- Covers a mineral hopper that is filled by hand, and shelters the control cabinet in front of it from falling feed and drips.
- Datum: the hopper's rim (height 0) and the upright wall behind it (depth 0, forward positive). The rim is 2040 mm above the floor.
- Hopper mouth: 820 mm wide, depth 0 to 397.
- Fixings: two M6 hand screws at ±250 mm from the middle, depth 26.
- Corner panels leave 836 mm of width up to depth 115.
- Cabinet: 600 mm wide, depth 409 to 599, top at height -205. Buttons on its door stand out to depth 657. The door must open fully.
- One person lifts the lid off without tools.
- 150 a year.

One sheet can close the hopper and roof the cabinet, which saves a second part and the joint where water would get in. The flat runs forward to depth 587, then folds down steeply to depth 687 and height -145. That is 30 mm beyond the buttons and still 60 mm above the cabinet, so the door swings under it.

The fold also stiffens the front edge, which overhangs the hopper by 290 mm. With it 2 mm sheet is enough, and the lid weighs about 10 kg. That is a lift for one person at waist height, but not overhead from the floor, with the rim 2040 mm up: whoever takes the lid off needs a firm platform about 1 m high, with a guard rail, beside the hopper. The hopper rides on a feed wagon that starts by itself and is wider behind the hopper, so it would run into the platform: the wagon must be switched off and locked before anyone steps up, and the platform taken out of its way before it runs again.

At 830 mm it covers the mouth with 5 mm each side and passes the corner panels with 3 mm. The rear edge keeps 2 mm from the wall. DC01 is cheap and folds cleanly to a 2 mm radius. Cut by laser, with two 6.6 mm holes for the hand screws, it is bent once and painted.

The part in FreeCAD (millimetres):

```python
"""Hopper lid. Runs on as a visor over the cabinet.

x is measured from the middle, z from the floor, and forward is -y: the wall behind the hopper is at y = -2833, the hopper's rim at z = 2040.
"""

import math

import FreeCAD as App
import Part
from FreeCAD import Vector

BEND_R = {2: 2, 3: 4, 4: 5, 5: 6, 6: 8, 10: 15}  # inside radius by thickness
CLEAR = {3: 3.4, 4: 4.5, 5: 5.5, 6: 6.6, 8: 9, 10: 11, 12: 13.5, 16: 17.5, 20: 22}  # ISO 273 medium
SHEET_T = 2
BODY_Y = (-2750, 650)
BODY_T = 3
FRONT_BEAM = (80, 160, 4)
HOPPER_X = 410
HOPPER_Z = 2040
LID_KNOBS = (-250, 250)

FRONT_Y = BODY_Y[0] - BODY_T
FACE_Y = FRONT_Y - FRONT_BEAM[0]
LID_KNOB_Y = FACE_Y - 26

z = HOPPER_Z + SHEET_T / 2
half_x = HOPPER_X + 5

# Middle line of the sheet
back = Vector(-half_x, FACE_Y - 2, z)
corner = Vector(-half_x, -3420, z)
front = Vector(-half_x, -3520, 1895)

# Outward normals of the lid and the visor, and of the middle of the bend
up = Vector(0, 0, 1)
out = (front - corner).cross(Vector(1, 0, 0)).normalize()
mid = (up + out).normalize()

r_in = BEND_R[SHEET_T]
r_out = r_in + SHEET_T
centre = corner - mid * ((r_in + SHEET_T / 2) / math.cos(up.getAngle(out) / 2))

top_back = back + up * (SHEET_T / 2)
top_front = front + out * (SHEET_T / 2)
under_front = front - out * (SHEET_T / 2)
under_back = back - up * (SHEET_T / 2)

section = Part.Wire([
    Part.LineSegment(top_back, centre + up * r_out).toShape(),
    Part.Arc(centre + up * r_out, centre + mid * r_out, centre + out * r_out).toShape(),
    Part.LineSegment(centre + out * r_out, top_front).toShape(),
    Part.LineSegment(top_front, under_front).toShape(),
    Part.LineSegment(under_front, centre + out * r_in).toShape(),
    Part.Arc(centre + out * r_in, centre + mid * r_in, centre + up * r_in).toShape(),
    Part.LineSegment(centre + up * r_in, under_back).toShape(),
    Part.LineSegment(under_back, top_back).toShape(),
])
lid = Part.Face(section).extrude(Vector(2 * half_x, 0, 0))

for x in LID_KNOBS:
    lid = lid.cut(Part.makeCylinder(CLEAR[6] / 2, 10, Vector(x, LID_KNOB_Y, z - 5)))

result = lid
Part.show(result)
```
